A servo motor's stator is a stack 70 mm long, made of 140 of these sheets. At 1,500 motors a year that is 210,000 sheets.

What the sheet has to suit, about the shaft's axis:

- An aluminium housing with a 128 H7 bore, put on hot, which must still grip the stack at 130 °C.
- An eight-pole magnet rotor, 70.8 across, at up to 5,000 rpm. Its end plates are 71.4 across, and one passes through the bore when the motor is put together. Bearings and fits can put it 0.04 off centre. The flux through one tooth reaches 1.2 mWb.
- Twelve coils, one to a tooth, each of 88 turns of 0.8 mm wire, laid by a needle through the slot's mouth. Slot liners are 0.35 thick.
- Insulators at both ends, located by four pegs of 2.8 on a 120 circle, on the diagonals.

The sheets are bonded to each other before winding.

With 210,000 sheets a year, a progressive die is the obvious tool: it pierces pilots, slots and bore, then blanks the outside. M400-50A, 0.5 mm thick, makes 70 mm from 140 sheets.

The outside is 128.25 ±0.03 mm, so the housing shrinks on with 0.25 mm. Some 0.09 mm of that is left at 130 °C, and 0.02 mm with both sizes at their loosest, 128.22 in 128.04: the shrink is then 0.18 mm, and the heat takes 0.16. An outside of 128.2 mm, and 128.19 at its smallest, would miss the need by about 0.01 mm: its grip would end near 120 °C. At the tightest the shrink is 0.28 mm, and a housing heated to 180 °C, which opens by some 0.47 mm, still slips on. The 72 mm bore gives an air gap of 0.6 mm, many times the rotor's offset, and lets the end plate through with 0.3 mm all round.

Parallel teeth 11 mm wide carry 1.2 mWb over 11 x 70 mm, about 1.56 T, just short of hard saturation. Half a slot has some 125 mm² for 44 mm² of copper, which leaves room for liner and needle.

The slot's mouth is 3.5 mm wide, for the needle, and its inner corners have 0.8 mm radii. Four 3 mm holes take the insulators' pegs, and align the sheets while they are bonded.

The model, in CadQuery:

```python
"""Stator lamination."""

import math
import cadquery as cq

STACK_SHRINK = 0.25  # on the diameter, +-0.03: the housing still grips at 130 C
STATOR_D = 128
STATOR_BORE = 72
SHEET = 0.5
SLOTS = 12
HALF_SLOT = 180 / SLOTS
TOOTH_W, TOOTH_FROM, TOOTH_TO = 11, 37.5, 55.5
SLOT_MOUTH, SLOT_R = 3.5, 0.8
PEG_PCD = 120
PEG_HOLE = 3


def polar(r, angle):
    return r * math.cos(math.radians(angle)), r * math.sin(math.radians(angle))


def turn(point, angle):
    """A point turned about the origin."""
    c, s = polar(1, angle)
    return point[0] * c - point[1] * s, point[0] * s + point[1] * c


def slot_wall(lip):
    """A slot that lies along x, from the lip under one tooth tip round to the other."""
    side = TOOTH_W / 2
    half = [turn(p, -HALF_SLOT) for p in ((TOOTH_FROM, side + lip), (TOOTH_FROM, side), (TOOTH_TO, side))]
    return [*half, (TOOTH_TO / polar(1, HALF_SLOT)[0], 0), *[(x, -y) for x, y in half[::-1]]]


def slot_corners():
    cos, sin = polar(1, HALF_SLOT)
    tip = (TOOTH_FROM * sin - SLOT_MOUTH / 2) / cos - TOOTH_W / 2
    return [(STATOR_BORE / 2 - 2, -SLOT_MOUTH / 2), *slot_wall(tip), (STATOR_BORE / 2 - 2, SLOT_MOUTH / 2)]


# The corners of the mouth and its lips stay sharp
slot = (
    cq.Workplane("XY")
    .polyline(slot_corners())
    .close()
    .extrude(SHEET)
    .edges("|Z")
    .filter(lambda e: abs(abs(e.Center().y) - SLOT_MOUTH / 2) > 0.01)
    .fillet(SLOT_R)
)

lamination = (
    cq.Workplane("XY")
    .circle((STATOR_D + STACK_SHRINK) / 2)
    .circle(STATOR_BORE / 2)
    .extrude(SHEET)
    .faces(">Z")
    .workplane(origin=(0, 0, SHEET))
    .polarArray(PEG_PCD / 2, 45, 360, 4)
    .hole(PEG_HOLE)
)
for k in range(SLOTS):
    lamination = lamination.cut(slot.rotate((0, 0, 0), (0, 0, 1), 360 * k / SLOTS))

result = lamination
```
